This part passes a spring's force to the tail of a lever that clamps a compass needle, and is lifted by a rocking plate to free it. Heights are from the tail's top face: the guide bore, 3 mm across, opens at 2.7 mm and ends at 9.9 mm, and holds a coil spring 2.8 mm outside and 2.0 inside, which gives the wanted 3.9 N when 5.9 mm long. The plate lies between tail and bore, its top 1.25 mm up on this axis when the needle is clamped; it tilts by 12 degrees, has a slot 1.1 mm wide for the part to pass through, and pushes sideways as it lifts by up to 1.3 mm. Nothing may be magnetic; 1,500 a year.

Everything is round and on one axis, so it is turned from C360 brass bar, which also slides well in the bore.

The lower end is a pilot 0.9 mm across that passes through the plate's slot and presses on the tail. Above it a cone, 30 degrees from the axis, widens to the 2.9 mm body. The plate lifts on this cone, which lets it tilt without catching an edge.

The spring's 5.9 mm puts its seat 4.0 mm up. That leaves barely 1 mm of full-width body in the bore, and with 0.1 mm of play it could cock by about 7 degrees under the side push. So a stem, 1.7 mm across and 4.2 long, stands up inside the spring, which steadies it and keeps the tilt under 4 degrees. The stem ends 1.7 mm short of the bore's end, more than the 1.3 mm of lift.

CAD program (CadQuery, mm):

```python
"""Plunger. Its pilot passes through the swash plate and presses on the lift arm's tail. Its stem stands in the spring, and keeps it from cocking in its bore.
Drawn upright; the tail's top face, from which the brief measures, lies at z = 11.42 (TAIL_Z)."""

from math import hypot, radians, sqrt, tan
import cadquery as cq

WELL = (27.5, 4.3)
BUTTON_X = 25.5
LOCK_Y = 28.6
ROCK = 1.9
LEDGE_Z = 10.2
LIFT_T = 1
LIFT_SAG = 1.5
SWASH = (6.4, 2.8, 0.8)
SWASH_TILT = 12
SWASH_GAP = 0.45
FORK_W = 1.1
PILOT_D = 0.9
PLUNGER_D = 3
PLUNGER_TOP = 15.4
PLUNGER_STEM = (1.7, 4.2)
PLUNGER_X = BUTTON_X - 2 * ROCK
LIFT_REACH = hypot(PLUNGER_X, LOCK_Y)
FULCRUM = WELL[0] - 0.05
LEAD_TAN = tan(radians(30))  # the cone's slope, 30 degrees from the axis
TAIL_Z = LEDGE_Z + LIFT_T + (LIFT_REACH - FULCRUM) * tan(radians(LIFT_SAG))
SWASH_RISE = tan(radians(SWASH_TILT)) * ROCK
SWASH_Z = TAIL_Z + SWASH_GAP + SWASH[2] + SWASH_RISE  # the plate's top, over its fulcrum


def turned(*points):
    """A piece of revolution about z, from its (radius, z) corners."""
    return cq.Workplane("XZ").polyline(points).close().revolve(360, (0, 0, 0), (0, 1, 0))


def pilot(tip, plate, r):
    """Profile of a pilot, and of the cone above it that bears on a fork of the swash plate."""
    apex = plate - FORK_W / 2 * sqrt(1 / LEAD_TAN ** 2 - (SWASH_RISE / ROCK) ** 2)
    return (0, tip), (0.2, tip), (PILOT_D / 2, tip + 0.25), *[(k, apex + k / LEAD_TAN) for k in (PILOT_D / 2, r)]


r, stem, top = PLUNGER_D / 2 - 0.05, PLUNGER_STEM[0] / 2, PLUNGER_TOP + PLUNGER_STEM[1]

result = turned(*pilot(TAIL_Z, SWASH_Z - SWASH_RISE, r), (r, PLUNGER_TOP - 0.2), (r - 0.12, PLUNGER_TOP),
                (stem, PLUNGER_TOP), (stem, top - 0.4), (stem - 0.2, top), (0, top))
```
